The battery of a hand-moved measuring trolley, a pack of 70 x 76 x 39 mm and 410 g, needs a holder on a flat metal tray. The tray has four M4 threads, 44 mm apart along the trolley and 56 mm across, centred under the pack. A metal strap with a foam pad closes the holder from above: its underside is 49 mm over the tray, and its two M3 screws stand 45 mm to each side of the middle. All this sits in a round tube of 112.6 mm bore, whose axis is 28 mm above the tray. The pack must not shift when the trolley is carried or laid on its side, and no screw may touch the cells. Twenty are needed each year.

At twenty a year a mould does not pay, and milling a deep box would turn most of the block into chips. Printed in PA12 powder, the box and its strap posts come out as one piece, and nylon does not scuff the pack's sleeve.

The room is 71 x 77 mm, which gives the pack 0.5 mm all round. Walls of 2.5 mm rise 38 mm from the tray. The floor is 6 mm thick, so the M4 countersunk heads can sit 2 mm below its surface, clear of the cells.

Only the two posts go up to the strap, at 49 mm. They are 12 mm square in plan before the pack's room is cut, and reach 50 mm from the middle. At that height their corners lie 54.2 mm from the tube's axis, inside its 56.3 mm radius. Each has a 4 mm hole, 8 mm deep, for a heat-set M3 insert, because threads cut in nylon would wear each time the battery is changed.

CAD program (OpenSCAD, mm):

```openscad
// Battery cradle. A box for the pack. Origin: the middle of its underside.

$fn = 96;
eps = 0.01;

CLEAR = 4.5;  // M4
SUNK_HEAD = 2.24;  // ISO 10642, times the thread
BATTERY = [70, 76, 39];  // eight 18650 cells
BATTERY_PLAY = 0.5;
CRADLE_WALL = 2.5;
CRADLE_FLOOR = 6;
CRADLE_H = 38;
CRADLE_SCREWS = [for (a = [-1, 1], b = [-1, 1]) [a * 22, b * 28]];
CRADLE_SINK = 2;  // their heads stay clear of the cells
STRAP_Y = 45;
PAD_GAP = 4;

room = [BATTERY.x + 2 * BATTERY_PLAY, BATTERY.y + 2 * BATTERY_PLAY];
top = CRADLE_FLOOR + BATTERY.z + PAD_GAP;

// A box centred in x and y, standing on z = 0.
module block(x, y, z) {
    translate([-x / 2, -y / 2, 0]) cube([x, y, z]);
}

// A plain hole down from z = 0.
module hole(d, depth) {
    translate([0, 0, -depth]) cylinder(d = d, h = depth + eps);
}

// A clearance hole with the seat of a countersunk screw.
module sunk(m, depth) {
    seat = (SUNK_HEAD - 1) * m / 2;
    hole(CLEAR, depth);
    translate([0, 0, -seat])
        cylinder(r1 = m / 2, r2 = SUNK_HEAD * m / 2 + eps, h = seat + eps);
}

difference() {
    union() {
        block(room.x + 2 * CRADLE_WALL, room.y + 2 * CRADLE_WALL, CRADLE_H);
        for (side = [-1, 1])
            translate([0, side * (STRAP_Y - 1), top - 24]) block(12, 12, 24);
    }

    translate([0, 0, CRADLE_FLOOR])
        block(room.x, room.y, BATTERY.z + PAD_GAP + eps);

    for (p = CRADLE_SCREWS)
        translate([p.x, p.y, CRADLE_FLOOR]) {
            hole(10, CRADLE_SINK);
            translate([0, 0, -CRADLE_SINK]) sunk(4, CRADLE_FLOOR);
        }

    for (side = [-1, 1])
        translate([0, side * STRAP_Y, top]) hole(4, 8);  // for M3 heat-set inserts
}
```
